Four cables, two of 7 mm and two of 5 mm, run through a thin steel sleeve inside a robot's forearm joint. The sleeve turns 150 degrees each way with the forearm. We need something to steady its rear end and keep its edge off the cables.

Datum: the rear face of the fixed motor plate, on the sleeve's axis. The plate has a 24 mm bore for this part, 9 mm deep from that face. The sleeve is 19 mm outside and 18 mm inside, and ends 4 mm in front of the face. Behind the plate, a motor's case stands 16 mm from the axis.

No grease can be relied on, as the cables run through. 160 a year.

Acetal runs dry against steel and is kind to cable jackets, so one turned piece can be both bearing and cable guide.

Its body goes 8 mm into the plate and is 0.08 mm over the 24 mm bore, so it presses in and needs no screws. A 30 mm flange, 4 mm thick, stops it at the face and stays 1 mm clear of the motor.

Inside, a bore turned to 19.3 mm guides the sleeve over 3.5 mm. Pressing the bush in closes this bore by about 0.08 mm, which leaves about 0.2 mm of play. Then the bore steps in to 17.6 mm, 1 mm behind the sleeve's end. This lip is narrower than the sleeve's own 18 mm bore, so the cables lie on smooth plastic and don't touch the thin steel edge. Toward the rear the lip flares out, so that the cables can bend away as the joint turns.

It is turned from rod in two chuckings; a mould would not pay at 160 a year.

The model, in CadQuery:

```python
"""Cable bush."""

import cadquery as cq

CABLE_BUSH = (24, 8, 30, 4)  # its seat and its flange
SLEEVE = (19, 0.5, 256)  # the wrist's four leads fill 46% of it


def cable_bush_profile():
    """Its flange stands on z = 0. The sleeve turns in it, and ends 1 mm in front of its flared lip."""
    (seat, depth, flange, t), guide, lip = CABLE_BUSH, SLEEVE[0] / 2 + 0.15, SLEEVE[0] / 2 - SLEEVE[1] - 0.2
    r = seat / 2 + 0.04
    return [(guide + 0.5, -depth), (r - 0.5, -depth), (r, 0.5 - depth), (r, 0), (flange / 2, 0), (flange / 2, t), (lip + 3.5, t), (lip + 1, t - 2),
            (lip, t - 5), (lip, -3), (guide, -3), (guide, 0.5 - depth)]


profile = cable_bush_profile()

result = cq.Workplane("XZ").polyline(profile).close().revolve(360, (0, 0, 0), (0, 1, 0))
```
